Two of these, one on each side of a 6 mm rubber-jacketed cable, hold it to a 3 mm aluminium tab on a mast, so that no pull reaches the connectors. The tab is 18 mm wide along the cable and has pilot holes for two 2.9 × 16 mm tapping screws, 13 mm apart, one on each side of the cable. Weight and wind pull 4 N all the time and a person's tug 30 N, in sun and salt spray, and the cable leaves both ends at a slight angle; 8 pieces a year.

A smooth groove would let a wet jacket creep, so the grip comes from shape. The groove matches the 6 mm cable, and three ribs, 2 mm wide and 5 mm apart, stand 0.4 mm into the jacket when two halves are screwed shut. The hold is estimated at 70 N and should be pulled to check.

Both ends of the groove flare by 1 mm at 45 degrees, so the cable bends over a blunt edge of 135 degrees and not over a square one.

Each half is 21 × 18 × 5.5 mm, with 2.5 mm left under the groove between the flares. Two of them make 11 mm, so a 16 mm screw has 5 mm left to pass right through the tab. Clearance holes of 3.4 mm let the screws draw the halves together.

Both halves are the same piece, printed solid in ASA with the back on the bed. The groove faces up, and 0.1 mm layers form the ribs.

CAD program (OpenSCAD, mm):

```openscad
// Cable clip. One half, with its back on z = 0; the cable runs along y.

$fn = 96;

M3_CLEAR = 3.4;

// one of the two like halves of a clip
CLIP_W = 21;
CLIP_L = 18;
CLIP_T = 5.5;
CLIP_PITCH = 13;
CLIP_FLARE = 1;

// screwed shut, its ribs sink that far into the cable's jacket all round
CLIP_RIBS = 3;
CLIP_RIB_W = 2;
CLIP_RIB_PITCH = 5;
CLIP_BITE = 0.4;

CLIP_TAB_R = 3;
CABLE_D = 6;

eps = 0.01;

module rectangle_rounded(w, l, r) {
    offset(r = r)
        square([w - 2 * r, l - 2 * r], center = true);
}

module plate() {
    linear_extrude(CLIP_T)
        difference() {
            rectangle_rounded(CLIP_W, CLIP_L, CLIP_TAB_R);
            for (x = [-1, 1] * CLIP_PITCH / 2)
                translate([x, 0])
                    circle(d = M3_CLEAR);
        }
}

// half section of the cable's channel: radius along x, length along y
module channel_profile() {
    land = CLIP_L / 2 - CLIP_FLARE;
    end = CLIP_L / 2;
    difference() {
        polygon([
            [0, -end - eps],
            [CABLE_D / 2 + CLIP_FLARE, -end - eps],
            [CABLE_D / 2 + CLIP_FLARE, -end],
            [CABLE_D / 2, -land],
            [CABLE_D / 2, land],
            [CABLE_D / 2 + CLIP_FLARE, end],
            [CABLE_D / 2 + CLIP_FLARE, end + eps],
            [0, end + eps]
        ]);
        for (i = [0 : CLIP_RIBS - 1])
            translate([CABLE_D / 2, (i - (CLIP_RIBS - 1) / 2) * CLIP_RIB_PITCH])
                rectangle_rounded(2 * CLIP_BITE, CLIP_RIB_W, 0.3, $fn = 32);
    }
}

difference() {
    plate();
    translate([0, 0, CLIP_T])
        rotate([-90, 0, 0])
            rotate_extrude()
                channel_profile();
}
```
